Inside each fork of a 1000 kg pallet truck, a pair of upright members carries the pivots of the lifting linkage. Design one; there are four a truck, 1200 a year.

Datum: the inner corner where the fork's top plate meets the heel plate. Sizes run toward the tip and down, in mm. Two pivot pins, 19.96 in diameter, cross the fork: one at 55 along and 23 down, the other at 855 along and 55 down. Each pin puts up to 7.7 kN into each member, almost level: toward the heel at the first, toward the tip at the second. The fork's lower edge is 76 down, and nothing may hang below it.

Sideways from the fork's middle, the pivots' hubs end at 60, and welding may shift things by 2 in all. Cable clips on the fork's side wall begin at 78. The pins' retaining rings need room outside the members. The fork also bends under its load.

The two pins push apart with 7.7 kN each, so the rib is a tie between them as well as a stiffener for the fork. One flat S355 plate does both, laser cut and welded under the top plate.

It is 10 mm thick. A pin then presses on 20 x 10 mm with about 38 MPa, and the plate fits between hub and cables with room for the retaining rings.

Between the pivots it is 41 mm deep, which gives 410 mm² and about 19 MPa from the pin's pull alone. At the tip end it drops to 74 mm deep to surround the lower bore. That leaves 15 mm of steel ahead of the pin, where it pushes, and 2 mm to the fork's lower edge. Radii of 40 and 20 mm ease the change of depth.

The bores are reamed in line after welding, since a pin must pass through both ribs. Each has a 0.5 mm lead-in.

CAD program (CadQuery, mm):

```python
"""Fork rib. x runs from the heel plate toward the tip, and z up from the floor with the forks down: the brief's datum is at x = 0, z = 89. y = 0 is the middle of the plate's thickness."""

import cadquery as cq

FORK_T = 6
FORK_TOP = 95
FORK_UNDER = FORK_TOP - FORK_T  # underside of the fork's top plate, where the rib is welded on
RIB_T = 10
RIB_LOW = 48
LEAD_IN = 0.5
EDGE_BREAK = 0.3  # brushed onto the cut edges of sheets that hands meet and that are too large to tumble
ARM_Z = 6
ROLLER_D = 80
CRANK_AT, ROCKER_AT = (55, 66), (855, ROLLER_D / 2 - ARM_Z)
PIVOT_D = 20

x, z = ROCKER_AT
rib = (
    cq.Workplane("XZ", origin=(0, RIB_T / 2, 0))
    .polyline([
        (0, FORK_UNDER),
        (0, RIB_LOW - 4),
        (CRANK_AT[0] + 60, RIB_LOW - 4),
        (CRANK_AT[0] + 100, RIB_LOW),
        (x - 130, RIB_LOW),
        (x - 20, z - 19),
        (x + 22, z - 19),
        (x + 36, FORK_UNDER),
    ])
    .close()
    .extrude(RIB_T)
)
for corner, radius in [((x - 130, 0, RIB_LOW), 40), ((x - 20, 0, z - 19), 20), ((x + 22, 0, z - 19), 16)]:
    rib = rib.edges(cq.selectors.NearestToPointSelector(corner)).fillet(radius)

# The outline's edges are broken; round holes are left out.
rib = rib.faces("|Y").edges().chamfer(EDGE_BREAK)

# Reamed holes with a lead-in at both ends.
rib = (
    rib.copyWorkplane(cq.Workplane("XZ", origin=(0, -RIB_T / 2, 0)))
    .pushPoints([CRANK_AT, ROCKER_AT])
    .hole(PIVOT_D)
    .edges(cq.selectors.RadiusNthSelector(0))
    .chamfer(LEAD_IN)
)

result = rib
```
